Rental staff must be able to adjust an ROV's weight in water in small steps, with one hand tool. The same vehicle goes from fresh water, where it has one weight at each of four places, into the sea, where it gains 4.7 N of lift. That gain should be taken up evenly at the four places, to within about 0.3 N in all.

The places are M5 threads through an 8 mm keel plate of anodised aluminium, opening downward, 39 mm from the centre line. Round each thread 36 mm of diameter is free. A stack may hang down 35 mm from the plate, not counting the screw's head. Above the plate a screw's end has 2.5 mm of room under the shell.

The weights stay in salt water for years and get knocked. The keel carries two sacrificial anodes. 400 a year leave with new vehicles, and spares are extra.

Four equal steps at each of the four places should make up the sea's 4.7 N, so one weight should pull about 0.29 N in water. A disc of 30 mm by 6 mm with a 5.5 mm hole has 4.1 cm³. In stainless steel that is 33 g in air and 0.28 N in water. Sixteen extra discs then take up 4.5 N and leave the vehicle 0.2 N lighter than before.

Five discs stack to 30 mm, within the 35 mm allowed, and a 40 mm screw still fills the keel's thread. It ends 2 mm above the plate, so it goes with five discs only; with fewer it would strike the shell. One to four discs take screws of 14, 20, 25 and 30 mm. The diameter stays inside the free 36 mm.

Lead would be smaller, but it is soft and unwelcome in fish farms. 316 stands knocks without a coating. In salt water it can pit where stacked discs touch, which costs a solid weight little. It also makes the aluminium keel corrode wherever the anodising is scratched; the anodes guard against that, and the screws go in with anti-corrosion paste. The disc is turned from bar, drilled and parted off. Both rims have a 0.5 mm chamfer, so either face can go up.

The model, in OpenSCAD:

```openscad
// Trim weight. It weighs 0.28 N in water.

$fn = 96;

CLEARANCE = 5.5;  // M5, ISO 273 medium
TRIM_D = 30;
TRIM_T = 6;
CHAMFER = 0.5;
eps = 0.01;

difference() {
    union() {
        cylinder(d1 = TRIM_D - 2 * CHAMFER, d2 = TRIM_D, h = CHAMFER);
        translate([0, 0, CHAMFER])
            cylinder(d = TRIM_D, h = TRIM_T - 2 * CHAMFER);
        translate([0, 0, TRIM_T - CHAMFER])
            cylinder(d1 = TRIM_D, d2 = TRIM_D - 2 * CHAMFER, h = CHAMFER);
    }
    translate([0, 0, -eps])
        cylinder(d = CLEARANCE, h = TRIM_T + 2 * eps);
}
```
